Three motor controllers in a combat robot stand in a row and share a 24 V supply. Their supply terminals of one polarity are M8 threads in line, at 0, 92 and 158 mm, all at one height, and this part connects them; the other polarity needs a second one, so two a year. Supply leads bolt on at two of the three terminals. Between neighbouring terminals it carries up to 185 A steadily and 300 A in bursts. Other live terminals, with their caps, come within 17 mm of its centreline, and beside one of the two bars the controllers' signal sockets come within 11 mm. Loose metal may fly about inside after a hit.

The terminals are level and in line, so a flat strip does it, laser-cut from 3 mm copper. It is 18 mm wide with round ends, 176 mm long, and has three 8.5 mm holes at 0, 92 and 158 mm.

The section is 54 mm2, so 185 A is 3.4 A/mm2 and 300 A is 5.6. Over the 92 mm stretch the steady loss is about 1 W. The half width of 9 mm leaves 2 mm to the signal sockets and 8 mm to the neighbouring caps. Because stray metal could still bridge the gap, the strip is powder-coated all over, with only the lands round the holes masked to stay bare for contact.

The model, in build123d:

```python
"""Bus bar. Insulated by its coat, which leaves only the lands round the holes bare.

x is the robot's own: the terminal at 0 mm lies at x = 286.
"""

from build123d import *

CONTROLLERS = [(255, 86), (347, 86), (426, 60)]  # x and length: left drive, right drive, lift
BUS_X = [x + length / 2 - 12 for x, length in CONTROLLERS]
BAR_W = 18
BAR_T = 3

with BuildPart() as bar:
    with BuildSketch():
        with Locations(((BUS_X[0] + BUS_X[-1]) / 2, 0)):
            SlotCenterToCenter(BUS_X[-1] - BUS_X[0], BAR_W)
    extrude(amount=BAR_T)
    with Locations(*[(x, 0) for x in BUS_X]):
        Hole(8.5 / 2)

result = bar.part
```
